Inside a linear actuator, this part joins the ball nut to the push rod and stops both from turning. It passes 378 N and 1.2 N m at worst. Zero is its front face, which meets a soft stop between 28 and 36 mm in diameter.

- Body: 40 mm bore, with keyways 8.2 mm wide at top and bottom, their roofs 22 mm from the axis.
- Rod, from the front: 24.96 mm, shoulder at 5 mm, then M22 x 1 for 10 mm.
- Nut, from behind: M22 x 1 nose 10 mm long, shoulder at 27 mm, then 25.96 mm for 28 mm. Spanner flats take up its last 10 mm.
- Two plastic keys: 7.85 mm wide, 22.3 mm long, 5.15 mm high. Their tops run 21.65 mm from the axis.
- Ring magnet for position switches: 38 x 32 x 4 mm, near the rear end.

Make 1,500 yearly.

Rod and nut must lie on one axis, or the screw binds. The piston is turned from 6061-T6 bar, with the rod's pilot and the thread in one chucking. Aluminium keeps the moving mass low and doesn't shunt the magnet's field.

One M22 x 1 thread runs from 5 to 27 mm and takes both noses, with 2 mm left between them. A 25 mm pilot ahead of it centres the rod, and a 26 mm bore behind it the nut. At 40 mm overall length, 15 mm of the nut stands out, so a spanner reaches its flats.

The outside is 39 mm, 0.5 mm a side off the body's bore, so the plastic keys guide and the metal doesn't rub. The keys drop into two milled pockets, 24 x 8 mm, with floors 16.5 mm from the axis. At 1.2 N m each key carries about 29 N. The last 6 mm are turned down to 31.9 mm, where the magnet is bonded on.

The model, in build123d:

```python
"""Piston."""

from build123d import *

LEAD_IN = 0.5
KEYWAY_TO = 22  # from the axis
ROD_D = 25
PISTON_D = 39
PISTON_L = 40
PISTON_THREAD = 22
PISTON_PILOT = 5
PISTON_THREAD_L = 22
RING_MAGNET_BORE = 32
MAGNET_STEP_L = 6
KEY_W = 8  # pocket for a rotation stopper
KEY_L = 24
KEY_Z = 17
KEY_FLOOR = 16.5  # from the axis
KEY_HEADROOM = 0.35  # under the roof of its keyway
NUT_D = 26
KEY_H = KEYWAY_TO - KEY_FLOOR - KEY_HEADROOM
GLUE_GAP = 0.05


def stepped(*steps, start=0):
    """Half the section of a round piece or bore: each step is (diameter, z where it ends)."""
    points, z = [(0, start)], start
    for d, end in steps:
        points += [(d / 2, z), (d / 2, end)]
        z = end
    with BuildSketch(Plane.XZ) as section:
        with BuildLine():
            Polyline(*points, (0, z), close=True)
        make_face()
    return section.sketch


def rims(builder, *circles):
    """The round edges square to z that have these (diameter, z)."""
    edges = builder.edges().filter_by(GeomType.CIRCLE)
    return [e for e in edges if any(abs(2 * e.radius - d) < 1e-3 and abs(e.arc_center.Z - z) < 1e-3 for d, z in circles)]


def underside(drop):
    """A face that looks down; on it, x runs across and y along the piece."""
    return Plane.XZ.offset(drop)


step, seat_d, thread_end = PISTON_L - MAGNET_STEP_L, RING_MAGNET_BORE - 2 * GLUE_GAP, PISTON_PILOT + PISTON_THREAD_L
with BuildPart() as piston:
    revolve(stepped((PISTON_D, step), (seat_d, PISTON_L)), Axis.Z)
    revolve(stepped((ROD_D, PISTON_PILOT), (PISTON_THREAD, thread_end), (NUT_D, PISTON_L)), Axis.Z, mode=Mode.SUBTRACT)
    chamfer(rims(piston, (PISTON_D, 0), (PISTON_D, step), (seat_d, PISTON_L), (ROD_D, 0), (NUT_D, PISTON_L)), LEAD_IN)
    with BuildSketch(underside(KEY_FLOOR)):
        with Locations((0, KEY_Z)):
            SlotOverall(KEY_L, KEY_W, rotation=90)
    pocket = extrude(amount=KEY_H, mode=Mode.SUBTRACT)
    mirror(pocket, Plane.XZ, mode=Mode.SUBTRACT)

result = piston.part
```
